Two of these in each machine, 400 a year, bend a tensioned chain away from the pipe it is wrapped round and keep it in line. The chain is 50.8 mm wide and 13.4 mm deep and runs between the pipe and the roller, whose axis is 38 mm above the pipe's surface; the roller turns slowly on a fixed 20 mm pin, in a bronze bush of 26.04 mm outside diameter and 54 mm length, between two blocks 62 mm apart. The worst case is a 17 kN chain pull turned through nearly a right angle, about 23 kN on the roller, outdoors with chips and coolant.

The roller guides a loaded chain in a tight space, so I turn it from C45 bar and black it.

The chain takes 13.4 mm of the 38 mm between pipe and axis, which leaves 24.6 mm for the tread's radius. A 40 mm tread uses 20 mm of it, so the chain is not pinched against the pipe. It also leaves a 7 mm wall round the 26 mm bore, which takes the bush as a press fit.

Between the flanges there are 52 mm, so the chain has 0.6 mm at each side. The flanges are 52 mm across and 4.5 mm thick. They stand 6 mm above the tread and still clear the pipe by 12 mm.

The whole roller is 61 mm long in a gap of 62 mm. It is longer than the bush, so the steel end faces take any side rubbing. The outer and bore edges at both ends are chamfered 0.5 mm.

The part in CadQuery (millimetres):

```python
"""Chain roller."""

import cadquery as cq

LEAD_IN = 0.5
BUSH_D = 26
ROLLER_D, ROLLER_FLANGE = 40, 52
ROLLER_END = 30.5  # each side of the middle
GROOVE_END = 26

groove = (
    cq.Workplane("XY", origin=(0, 0, -GROOVE_END))
    .circle(ROLLER_FLANGE / 2 + 1)
    .circle(ROLLER_D / 2)
    .extrude(2 * GROOVE_END)
)

result = (
    cq.Workplane("XY", origin=(0, 0, -ROLLER_END))
    .circle(ROLLER_FLANGE / 2)
    .circle(BUSH_D / 2)
    .extrude(2 * ROLLER_END)
    .faces("|Z")
    .edges()
    .chamfer(LEAD_IN)
    .cut(groove)
)
```
